An exoskeleton's forearm hangs from the elbow on two links. The driven one is outside; this one, on the side of the body, steadies the forearm ring and carries the second pivot. From the elbow axis and the arm's mid-plane: a bronze pivot pin, 12.04 mm across, is to be pressed in on the axis from the forearm's side, where its head stands 2 mm proud. The fixed link that it turns in begins 66 mm out, with a bearing 6 mm wide at that face. The ring's top is 100 mm below, with M4 screws from below at 63.5 mm out, 10 mm to either side, and a 4 mm dowel between them. One cable clip needs an M4 hole on the outer face, 55 mm down and 5.5 mm forward. A twisting wearer puts about 300 N along the link, pulling or pushing. The forearm takes up 40 mm from the mid-plane. Yearly need: two.

The load is light, so pin and screws set the sizes, not strength. The link is milled from 6061 plate, 7 mm thick, from 58 to 65 mm out. That leaves 1 mm to the fixed link and 18 mm to the forearm, or 16 mm at the pin's head.

Round the pin it is 22 mm wide, with 5 mm of metal on each side of the 12 mm bore. There 300 N makes about 4 MPa of plain pull. But it comes in at the middle of the bearing, 69 mm out, and the link's own middle is at 61.5 mm. The lever of 7.5 mm makes 2250 N mm, which on a section of 10 x 7 mm adds about 28 MPa. The sum, 32 MPa, is still little for 6061-T6, which yields at about 275 MPa. Behind its 0.5 mm lead-in, the press fit has 6.5 mm of length.

The foot needs more. The ring's screws stand 63.5 mm out, only 1.5 mm inside the link's outer face, so the foot is thickened outward to 69 mm. Their axes then lie 5.5 mm from either face. It widens to 32 mm for the two screws, 20 mm apart, and large radii lead from there into the narrow part. The dowel fixes its place, but not its direction: in the ring's 4.5 mm holes the screws let the link turn about the dowel by some 1.4 degrees either way. The outer link is dowelled alike and can turn as far, which would carry its axis some 3 mm past this pivot. To bring the two pivots in line, at first and after a repair, both links are set before their screws are tightened: a caliper over their outer faces must read the same at the foot's two edges, and the same over the two diagonals from corner to corner, each within 0.05 mm. The clip's M4 hole is tapped through.

CAD program (CadQuery, mm):

```python
"""Inner forearm link."""

from math import radians, tan
import cadquery as cq

LEAD_IN = 0.5
PITCH = {2.5: 0.45, 3: 0.5, 4: 0.7, 5: 0.8, 6: 1, 8: 1.25, 10: 1.5, 12: 1.75}
DRILL_POINT = tan(radians(20)) / 2  # height of a 140 degree point, a mm of diameter
ELBOW_BEARING = (12, 24, 6)
P_CLIP = {5: (10, 1.2, 10.5, 4), 6: (10, 1.2, 11, 4), 12: (12, 1.4, 14, 4), 18: (12, 1.4, 17, 5)}  # by cable: width, band, cable to screw, screw
STAY_X, STAY_FOOT, STAY_HALF = (58, 65), 69, 11
HOUSING_TOP = -100
CLIPS = {"stay": (5, (STAY_X[1], 5, -55))}
BOTH = (-1, 1)


def tap(d, length):
    """A blind tapped hole, upward from under the screw's head."""
    pitch = PITCH[d]
    core = round(d - pitch + 0.01, 1)
    thread, drill = length + 2 * pitch, length + 5 * pitch
    return (
        cq.Workplane("XZ")
        .polyline([(0, 0), (d / 2, 0), (d / 2, thread), (core / 2, thread), (core / 2, drill), (0, drill + core * DRILL_POINT)])
        .close()
        .revolve(360, (0, 0), (0, 1))
    )


def ream(d, length):
    """Dowel holes, on both sides of the joint."""
    half = length / 2 + 1
    return (
        cq.Workplane("XZ")
        .polyline([(0, -half - d * DRILL_POINT), (d / 2, -half), (d / 2, half), (0, half + d * DRILL_POINT)])
        .close()
        .revolve(360, (0, 0), (0, 1))
    )


def side_view(x):
    """Sketch in (y, z); extrudes toward +x."""
    return cq.Workplane("YZ", origin=(x, 0, 0))


def span(pair):
    return pair[1] - pair[0]


link = (
    side_view(STAY_X[0])
    .polyline([(-16, HOUSING_TOP), (16, HOUSING_TOP), (16, HOUSING_TOP + 16), (STAY_HALF, HOUSING_TOP + 30), (STAY_HALF, STAY_HALF + 1),
               (-STAY_HALF, STAY_HALF + 1), (-STAY_HALF, HOUSING_TOP + 30), (-16, HOUSING_TOP + 16)])
    .close()
    .extrude(span(STAY_X))
)
for z, r in ((HOUSING_TOP + 16, 10), (HOUSING_TOP + 30, 20), (STAY_HALF + 1, STAY_HALF - 0.5)):
    link = link.edges("|X").filter(lambda e: abs(e.Center().z - z) < 0.01).fillet(r)

# elbow bearing seat, with a lead-in
link = link.cut(side_view(STAY_X[0]).circle(ELBOW_BEARING[0] / 2).extrude(span(STAY_X)))
link = link.faces("<X").edges(cq.selectors.RadiusNthSelector(0)).chamfer(LEAD_IN)

# foot
link = link.union(side_view(STAY_X[1]).center(0, HOUSING_TOP + 7).rect(32, 14).extrude(STAY_FOOT - STAY_X[1]))

# screws and dowel to the housing
for s in BOTH:
    link = link.cut(tap(4, 16).translate((63.5, 10 * s, HOUSING_TOP - 8)))
link = link.cut(ream(4, 10).translate((63.5, 0, HOUSING_TOP)))

# cable clip screw, tapped through
cable, (clip_x, clip_y, clip_z) = CLIPS["stay"]
_, _, reach, screw = P_CLIP[cable]
link = link.cut(side_view(STAY_X[0] - 1).center(clip_y - reach, clip_z).circle(screw / 2).extrude(clip_x - STAY_X[0] + 2))

result = link
```
